Forty times a year we need the piece from which one strap of a patient's harness hangs. It fixes under a small rail block with four M3 threads on a 25 mm square, whose underside centre is the datum, and it must take an EN 362 karabiner of 12 mm bar with 2,200 N downward. A 10 mm rod runs fore and aft 9 mm below the datum, and 14 mm springs on it push on the piece from both ends. A sensor wire with an M3 stud attaches 3 mm down, 8 mm to one side, at whichever end is the rear. A cover 19 mm down has a slot that leaves the piece 12 mm across and 42 mm fore and aft.

The piece is a block above the cover and a thin eye below it. Both are milled from one 40 mm square bar, so no joint between them carries the patient.

The block is 17 mm high, 2 mm clear of the cover. An 11 mm bore passes the rod, and the flat ends take the springs. Four M3 screws enter from below with sunk heads; a fall loads each core with 2,200 / 4 / 5 = 110 MPa. Both ends are tapped M3 on opposite sides, so the piece fits either way round.

The tab is 8 x 30 mm and passes the slot freely. Its 18 mm eye gives the 12 mm karabiner room to turn, and 1.5 mm chamfers keep the edges from biting. Beside the eye the section is about 91 mm², or 24 MPa in a fall. 7075-T6 is chosen for hardness, since a steel karabiner rubs here daily.

CAD program (CadQuery, mm):

```python
"""Hanger. It hangs from z = 0, under the slider's block; the harness hooks into its eye."""

import cadquery as cq

BOTH = (-1, 1)
PITCH = {3: 0.5, 4: 0.7, 5: 0.8, 6: 1, 8: 1.25, 10: 1.5, 12: 1.75}
CORE = {3: 2.5, 4: 3.3, 5: 4.2, 6: 5, 8: 6.8, 10: 8.5, 12: 10.2}
CLEAR = {3: 3.4, 4: 4.5, 5: 5.5, 6: 6.6, 8: 9, 10: 10.5, 12: 13}
stud_thread = 6
mini_high = 16
mini_holes = [(a * 12.5, b * 12.5) for a in BOTH for b in BOTH]
hanger_size, hanger_high, hanger_seat, eye_t, eye_width, eye_r, eye_drop = 40, 17, 12.5, 8, 30, 14, 34
eye_d, eye_chamfer = 18, 1.5  # it takes an EN 362 karabiner of 12 mm bar
rod_d = 10
rod_drop = 25
wire_y = 8
wire_drop = 19


def blind_thread(m, point, way, depth):
    """A cutter for a blind thread along x; way is 1 or -1."""
    plane = cq.Workplane("YZ", origin=point)
    thread = plane.circle(m / 2).extrude(way * depth)
    core = plane.circle(CORE[m] / 2).extrude(way * (depth + 2.5 * PITCH[m]), combine=False)
    return thread.union(core)


low = -eye_drop - eye_width / 2
eye = (
    cq.Workplane("XY", origin=(0, 0, -hanger_high))
    .rect(eye_width, eye_t)
    .extrude(low + hanger_high)
    .edges("|Y")
    .edges("<Z")
    .fillet(eye_r)
)
part = cq.Workplane("XY").rect(hanger_size, hanger_size).extrude(-hanger_high).union(eye)

for a, side in zip(BOTH, ("XZ", "ZX")):
    part = part.copyWorkplane(cq.Workplane(side, origin=(0, a * eye_t / 2, -eye_drop))).cskHole(
        eye_d, eye_d + 2 * eye_chamfer, 90, eye_t
    )
    # for the draw wire, whichever end is the rear
    part = part.cut(blind_thread(3, (-a * hanger_size / 2, a * wire_y, mini_high - wire_drop), a, stud_thread + 1))

part = part.cut(
    cq.Workplane("YZ", origin=(-hanger_size / 2, 0, mini_high - rod_drop)).circle((rod_d + 1) / 2).extrude(hanger_size)
)

underside = cq.Workplane(cq.Plane(origin=(0, 0, -hanger_high), xDir=(1, 0, 0), normal=(0, 0, -1)))
result = (
    part.copyWorkplane(underside)
    .pushPoints(mini_holes)
    .cboreHole(CLEAR[3], 6.5, hanger_high - hanger_seat, hanger_high)
)
```
